- Carries 250 A from a breaker's lowest load terminal, through a current transformer, to the outgoing jaws of a withdrawable drawer.
- Datum: x (right) and z (up) from the breaker's shaft axis; y (back) from the face of its terminals.
- Terminal: M8 at x 72, z -35, in a pocket 24 square.
- Transformer: window 31 high and 11 wide, centred at x 303, z 0, from y 109 to 141. It is slid on from the jaws' end and clamps itself to the conductor.
- Plug floor behind it: y 204 to 206.9, slot 5.4 x 26.6. It must take the jaws' drag, about 12 N, as the drawer comes out.
- Jaws: astride a 5 mm tongue at x 303, z 0; 6 mm locating pegs at y = 220, stop pegs at y = 250. The fixed blade begins at y = 268.
- The middle pole's link runs 35 mm higher, and turns back at x = 253.
- Dry indoor air up to 40 °C; 1200 a year.

What shapes this link is the transformer, which has to pass over its finished end. The widest place behind the bend is therefore 30 mm, which goes through the 31 mm window.

It is laser-cut from 5 mm copper plate and bent once. The strip is 20 mm wide, for 250 / (20 x 5) = 2.5 A/mm². From the terminal it crosses to x = 303 at its own level, below the middle pole's link with 15 mm of air, and there turns back.

The 35 mm rise to the jaws is cut in the flat, so it needs no second bend. It comes soon after the corner and is complete by y = 69, which leaves the strip straight and level where the transformer sits.

The 30 mm shoulders stop against the plug's floor and keep the jaws' drag off the terminal. Beyond them a 26 mm tongue runs to y = 260, past the stop pegs and 8 mm short of the blade.

Contact faces are tinned; the rest also has an epoxy coat. The coat must end at the shoulders: at 0.25 mm a face it would make the tongue 5.5 mm thick, too much for the floor's 5.4 mm slot.

The model, in CadQuery:

```python
"""Short load link L3.

The brief's datum lies at (237, 191, 100) here; the axes run the same way.
"""

from math import atan2, tan
import cadquery as cq

W = 1000
PLUG_Z = 100
OUT_X = 490
OUT_PITCH = 50
SHAFT_X = 237
TRAY_BACK = 375
LINK_T = 5
LINK_BEND = 7.5
LINK_SHOULDER = 30
TONGUE = (26, 40)
JAW_Y = 411
JAW_PEG = (6, 1.2)
SHROUD_FLOOR = 20

# Short breaker
pitch = 200
shaft_z = 100
base_y = 215
pad = 24
poles = 35
stud_x = 72
stud = 8
link_w = 20

phase = 2
pad_y = base_y - pad - LINK_T / 2
step_y = pad_y + 24
out_x = OUT_X + (phase - 1) * OUT_PITCH

# A flat link from a pole of the breaker to a pair of jaws: bent to the plan, and stepped on edge to the plugs' level.
# Its tongue passes the floor of the plug, on which its shoulders bear as the drawer is drawn.
z = shaft_z + (1 - phase) * poles
shoulder = TRAY_BACK + SHROUD_FLOOR - 0.2
end = JAW_Y + TONGUE[1]
half = TONGUE[0] / 2
start_x = SHAFT_X + stud_x - link_w / 2
t = LINK_T / 2

# The strip, bent to the plan
link = (
    cq.Workplane("XY")
    .polyline([
        (start_x, pad_y - t), (out_x + t, pad_y - t), (out_x + t, end),
        (out_x - t, end), (out_x - t, pad_y + t), (start_x, pad_y + t),
    ])
    .close()
    .extrude(pitch)
)
for x, y, r in [
    (out_x - t, pad_y + t, LINK_BEND),
    (out_x + t, pad_y - t, LINK_BEND + LINK_T),
]:
    link = link.edges("|Z").edges(cq.selectors.NearestToPointSelector((x, y, pitch / 2))).fillet(r)

# The side view, with the step and the tongue
w = link_w / 2
top_y = step_y + 42
mitre = w * tan(atan2(PLUG_Z - z, top_y - step_y) / 2)
edge = [
    (TRAY_BACK, w), (shoulder - 10, LINK_SHOULDER / 2), (shoulder, LINK_SHOULDER / 2),
    (shoulder, half), (end - 2, half), (end, half - 2),
]
lower = [(0, z - w), (step_y + mitre, z - w), (top_y + mitre, PLUG_Z - w)]
upper = [(top_y - mitre, PLUG_Z + w), (step_y - mitre, z + w), (0, z + w)]
profile = (
    cq.Workplane("YZ")
    .polyline(
        lower
        + [(y, PLUG_Z - v) for y, v in edge]
        + [(y, PLUG_Z + v) for y, v in reversed(edge)]
        + upper
    )
    .close()
    .extrude(W)
)
for (y, v), r in [
    (lower[1], 3 + link_w),
    (lower[2], 3),
    (upper[0], 3 + link_w),
    (upper[1], 3),
]:
    profile = profile.edges("|X").edges(cq.selectors.NearestToPointSelector((W / 2, y, v))).fillet(r)

# Holes for the stud and the jaws' peg
stud_hole = (
    cq.Workplane("XZ", origin=(SHAFT_X + stud_x, pad_y, z))
    .circle((stud + 1) / 2)
    .extrude(LINK_T, both=True)
)
peg_hole = (
    cq.Workplane("YZ", origin=(out_x, JAW_Y, PLUG_Z))
    .circle((JAW_PEG[0] + 0.4) / 2)
    .extrude(LINK_T, both=True)
)

result = link.intersect(profile).cut(stud_hole).cut(peg_hole)
```
